A grey band joins two white ABS links of a toy robot's tail. It is cemented over the rear end of the front link, and the rear link swings in it 6.25 degrees each way. From the upright pivot axis: the front link's skin is 23.8 mm wide and 34.8 high there and tapers rearward; it ends close to the axis above and below, with a half-round notch for each peg, and 7.4 mm ahead of it at the flanks. The rear link, 22.4 mm wide and 33.4 high at the axis, has two pegs, 3.4 mm across, pointing up and down, their ends 37.2 mm apart; it is put in from the front before the band is cemented. Lifting the robot by its tail pulls the rear link backwards with 38 N. Make 100,000 a year.

The pull decides which way the sockets face. Each is a slot open to the front, 4 mm wide there and 3.7 at the peg, ending in a half circle behind the peg. The rear link slides in from the front, and once the band is cemented on, the front link's end shuts the slot. A jerk then presses the pegs into the closed end and doesn't work on the opening: 19 N on 3.4 x 1.15 mm is about 5 MPa.

The band itself is only 1.25 mm thick, too little to house a peg end, so a spike along the top and a ridge underneath, 5.7 mm wide at the pegs, thicken it there. They also give the tail its crest. ABS in grey takes cement well on the ABS link; 0.05 mm is left for it all round. The band is 11 mm long and slants with the tail's joints.

The model, in FreeCAD:

```python
"""Tail ring 2. y runs rearward and z up from the floor; the pivot axis stands at x = 0, y = 82, not at the origin."""

import math
import FreeCAD as App
import Part
from FreeCAD import Vector

TAIL = [(41, 57, 106.3, 18.4), (61, 63.2, 107.6, 16), (82, 71.2, 108.6, 13.2), (103, 81, 110, 10.3), (124, 91, 112, 7.4)]
TAIL_SECTION = [(0, 0), (0.3, 0.015), (0.85, 0.27), (1, 0.62), (0.85, 0.83), (0.28, 0.985), (0, 1)]
TAIL_PEG = 3.4
TAIL_RISE = 12
TAIL_WALL = 1.3
LINK_SUNK = (2, 1.3)
RING_EDGES = [((53, 46, 56), (64.5, 57.5, 69)), ((74.5, 68, 77), (85.5, 79, 88.5)), ((95.5, 89, 97.5), (106.5, 98.5, 108))]  # y at top, side and underside


def contour(points):
    """A closed outline, straight from corner to corner."""
    return Part.makePolygon([*points, points[0]])


def both_sides(half):
    """A whole outline from its half at u >= 0."""
    return [*half, *((-p[0], p[1]) for p in reversed(half) if p[0])]


def polar(centre, radius, angle):
    return centre[0] + radius * math.cos(math.radians(angle)), centre[1] + radius * math.sin(math.radians(angle))


def arc(centre, radius, start, end, steps=4):
    return [polar(centre, radius, start + (end - start) * k / steps) for k in range(steps + 1)]


def side_prism(points, start, end):
    """An outline of (y, z) extruded from start to end along x."""
    return Part.Face(contour([Vector(start, v, z) for v, z in points])).extrude(Vector(end - start, 0, 0))


def plan_prism(points, start, end):
    """An outline of (x, y) extruded from start to end along z."""
    return Part.Face(contour([Vector(x, v, start) for x, v in points])).extrude(Vector(0, 0, end - start))


def tail_row(k, y):
    """Underside, top and half width at y, along link k."""
    share = (y - TAIL[k][0]) / (TAIL[k + 1][0] - TAIL[k][0])
    return [a + (b - a) * share for a, b in zip(TAIL[k][1:], TAIL[k + 1][1:])]


def tail_section(y, under, over, half, by=0.0):
    under, over, half = under + by, over - by, half - by
    return contour([Vector(x * half, y, under + z * (over - under)) for x, z in both_sides(TAIL_SECTION)])


def link_sunk(k, y):
    return LINK_SUNK[0] + (LINK_SUNK[1] - LINK_SUNK[0]) * (y - TAIL[k][0]) / (TAIL[k + 1][0] - TAIL[k][0])


def tail_frustum(k, by, start, end):
    """The skin of link k, that much further in."""
    return Part.makeLoft([tail_section(y, *tail_row(k, y), link_sunk(k, y) + by) for y in (start, end)], True, True)


def chevron(k, top, middle, bottom, deep, drop):
    """An edge across the tail, seen from the side; it is upright for that depth at the top, and then falls forward by the drop at least."""
    under, over, _ = tail_row(k, middle)
    high = lambda share: under + share * (over - under)
    upper = tail_row(k, top)[1] - deep
    return [(top, over + 8), (top, upper), (middle + 0.6, min(high(0.83), upper - drop)), (middle, high(0.62)), (middle + 2.4, high(0.27)), (bottom, tail_row(k, bottom)[0] + 1.5), (bottom, under - 8)]


def behind(k, edge, deep=1.5, drop=2):
    line = chevron(k, *edge, deep, drop)
    return side_prism([*line, (160, line[-1][1]), (160, 130), (line[0][0], 130)], -25, 25)


k = 1

front, back = RING_EDGES[k]
y, under, over, _ = TAIL[k + 1]
rise, half = math.tan(math.radians(TAIL_RISE)), TAIL_PEG / 2 + 1.3
keel = lambda at: tail_row(k, at)[0] + link_sunk(k, at) - TAIL_WALL
spike = [(front[0], over - 2), (front[0], over + 0.5), (back[0], over + 0.5 + (rise - 0.03) * (back[0] - front[0])), (back[0], over - 2)]
ridge = [(front[2], keel(front[2]) + 1), (front[2], keel(front[2]) - 1.6), (back[2], keel(back[2]) - 1.4), (back[2], keel(back[2]) + 1)]

ring = tail_frustum(k, -TAIL_WALL, y - 18, y + 10).common(behind(k, front)).cut(behind(k, back))
for outline in (spike, ridge):
    taper = plan_prism([(-half, y - 12), (half, y - 12), (half - 0.3, y + 10), (0.3 - half, y + 10)], 40, 130)
    ring = ring.fuse(side_prism(outline, -4, 4).common(taper))
ring = ring.removeSplitter()
ring = ring.cut(tail_frustum(k, -0.05, y - 19, y + 11))

# the socket's round end is a curve through the points of the arc
round_end = [Vector(u, v, 40) for u, v in arc((0, y), TAIL_PEG / 2 + 0.15, 0, 180)]
curve = Part.BSplineCurve()
curve.interpolate(round_end)
straight = Part.makePolygon([round_end[-1], Vector(-TAIL_PEG / 2 - 0.3, y - 9, 40), Vector(TAIL_PEG / 2 + 0.3, y - 9, 40), round_end[0]])
socket = Part.Face(Part.Wire([curve.toShape(), *straight.Edges])).extrude(Vector(0, 0, 90))
floor = [(y + 2, under - 0.1 + 2 * rise + 0.05), (y + 2, over + 0.1 + 2 * rise + 0.1), (y - 9, over + 0.3 - 9 * rise + 0.2), (y - 9, under - 0.4 - 9 * rise - 0.2)]
ring = ring.cut(socket.common(side_prism([(v, z - 0.3 * (z < 90)) for v, z in floor], -4, 4)))

result = ring
Part.show(result)
```
